An oil tank's filler neck needs a hand-turned closure that keeps out dust and splashes but lets the tank breathe. The neck has a 42 × 3 mm outside thread, rises 10 mm above a 48 mm flange, and carries on its top a strainer rim 37 mm across and 1 mm thick, which the closure must hold down; air leaves through a groove down the side of the thread and must find a way out above the flange. It meets mineral oil and temperatures of -5 to 40 °C, is opened at every refill, and is needed 1,000 times a year.

Polypropylene stands the oil, and injection moulding gives the thread without machining. The cap is 11 mm high with a 2 mm top, so it is 9 mm deep inside. Its ceiling lands on the strainer rim, 11 mm above the flange, and its lip then stops 2 mm above the flange. That gap lets the groove breathe while the cap hoods it.

The wall is 2.5 mm outside the thread just above the lip and thins to about 2.3 mm with 1° of draft. This is close to the top's 2 mm, so the cap cools evenly. The lip is widened to 48.5 mm over 1.5 mm.

So as not to strain the inside thread, which is 1.5 mm deep, the core unscrews. Six notches in the lip's inner edge, 3 mm wide and 0.8 mm deep, let the mould hold the cap meanwhile. The top's outer edge has a 2 mm radius and the ceiling's corner 0.5 mm.

The part in build123d (millimetres):

```python
"""Filler cap."""

from collections import namedtuple
from build123d import *

UP = (Align.CENTER, Align.CENTER, Align.MIN)
DOWN = (Align.CENTER, Align.CENTER, Align.MAX)
Thread = namedtuple("Thread", "d pitch drill angle", defaults=[60])
CAP_THREAD = Thread(42, 3, 39)
CAP_D, CAP_H, CAP_TOP, CAP_R, CAP_LIP = 47, 11, 2, 2, (48.5, 1.5)
CAP_DOGS, CAP_DOG_R, CAP_DOG = 6, 23, (3, 0.8)  # notches by which the mould holds the cap while its core unscrews
MOULD_FILLET = 0.5
DRAFT = 1


def sink(d, depth):
    """A flat-bottomed hole below each current location."""
    Cylinder(d / 2, depth, align=DOWN, mode=Mode.SUBTRACT)


def under(z=0):
    """The location from which a hole goes up from height z."""
    return Locations(Pos(0, 0, z) * Rot(180, 0, 0))


def rims(part, z):
    """The circular edges at height z, smallest first."""
    return part.edges().filter_by(GeomType.CIRCLE).filter_by_position(Axis.Z, z - 0.01, z + 0.01).sort_by(SortBy.RADIUS)


with BuildPart() as cap:
    with BuildSketch():
        Circle(CAP_D / 2)
    extrude(amount=CAP_H, taper=DRAFT)
    fillet(rims(cap, CAP_H), CAP_R)
    Cylinder(CAP_LIP[0] / 2, CAP_LIP[1], align=UP)
    with under():
        sink(CAP_THREAD.d, CAP_H - CAP_TOP)
    fillet(rims(cap, CAP_H - CAP_TOP), MOULD_FILLET)
    with PolarLocations(CAP_DOG_R, CAP_DOGS):
        Box(CAP_DOG[0], *CAP_DOG, align=(Align.MAX, Align.CENTER, Align.MIN), mode=Mode.SUBTRACT)

result = cap.part
```
